- Turns a gear reducer's output into the stroke of a lift; swings 164° and back.
- Datum: centre of the reducer's flange face, 80 mm in diameter. Spigot 28 mm, 8 mm long. Six M8 threads on a 63 mm circle at 45, 90, 135, 225, 270 and 315°; an 8 mm dowel at 0°.
- Crank pin: axis 30 mm from centre, at 180°. Its shank is 20.06 mm, and only its grip in this part may hold it.
- The pin has a 3 mm collar, and beyond that a rod bearing that starts 23 mm from the flange. The rod's near face sweeps past 25 mm from the flange.
- Load: 5.6 kN on the pin, 31 mm from the flange; torque 160 Nm.
- A steel plate lies 64 mm below the axis.
- Dry, indoors; 400 a year.

The pin's collar and the bearing leave exactly 20 mm for the crank, and I use all of it, since the press fit needs length. The profile is laser-cut from C45 plate: a 42 mm radius round the flange, drawn in to 20 mm round the pin. It reaches 50 mm at most, clear of the plate 64 mm below.

The rod passes only 5 mm in front of the crank. The M8 heads are 8 mm high and would hit it, so they sit in counterbores 9 mm deep. Six M8 screws at about 18 kN each, with friction 0.15 on a 31.5 mm radius, hold 510 Nm. That is three times the load, and the dowel only fixes the angle.

The pin's eye is bored 20 mm for the 20.06 mm shank, with 10 mm of wall outside and 6 mm toward the spigot bore. All holes are made in one set-up, because throw and squareness depend on them.

CAD program (CadQuery, mm):

```python
"""Crank."""

import math
import cadquery as cq

CLEAR = {3: 3.4, 4: 4.5, 5: 5.5, 6: 6.6, 8: 9, 10: 11}  # ISO 273 clearance holes
LEAD_IN = 0.5
THROW = 30
PIN_D = 20
CRANK_T = 20
CRANK_R = 42
CRANK_BORE = 28
CRANK_BOLTS = 63
COUNTERBORE = (15, 9)
DOWEL_D = 8


def bolt_circle(d, count, start=0.0):
    return [(d / 2 * math.cos(a), d / 2 * math.sin(a)) for k in range(count) for a in [math.radians(start + 360 * k / count)]]


def lozenge(length, r0, r1):
    """Two eyes, at the origin and at length along -x, joined by their tangents."""
    s = (r0 - r1) / length
    c = math.sqrt(1 - s * s)
    a, b, d, e = (-r0 * s, r0 * c), (-length - r1 * s, r1 * c), (-length - r1 * s, -r1 * c), (-r0 * s, -r0 * c)
    return cq.Workplane("XY").moveTo(*a).lineTo(*b).threePointArc((-length - r1, 0), d).lineTo(*e).threePointArc((r0, 0), a).close()


CRANK_DOWEL, CRANK_HOLES = (CRANK_BOLTS / 2, 0), [p for k, p in enumerate(bolt_circle(CRANK_BOLTS, 8)) if k % 4]

crank = lozenge(THROW, CRANK_R, 20).extrude(CRANK_T)
for at, d in (((0, 0), CRANK_BORE), ((-THROW, 0), PIN_D), (CRANK_DOWEL, DOWEL_D)):
    crank = crank.faces(">Z").workplane(origin=(0, 0, 0)).pushPoints([at]).hole(d)

# a lead-in on both faces of each bore
crank = crank.edges("%CIRCLE").filter(lambda e: e.radius() < CRANK_BORE / 2 + LEAD_IN).chamfer(LEAD_IN)

result = (
    crank.faces(">Z")
    .workplane(origin=(0, 0, 0))
    .pushPoints(CRANK_HOLES)
    .cboreHole(CLEAR[8], *COUNTERBORE)
)
```
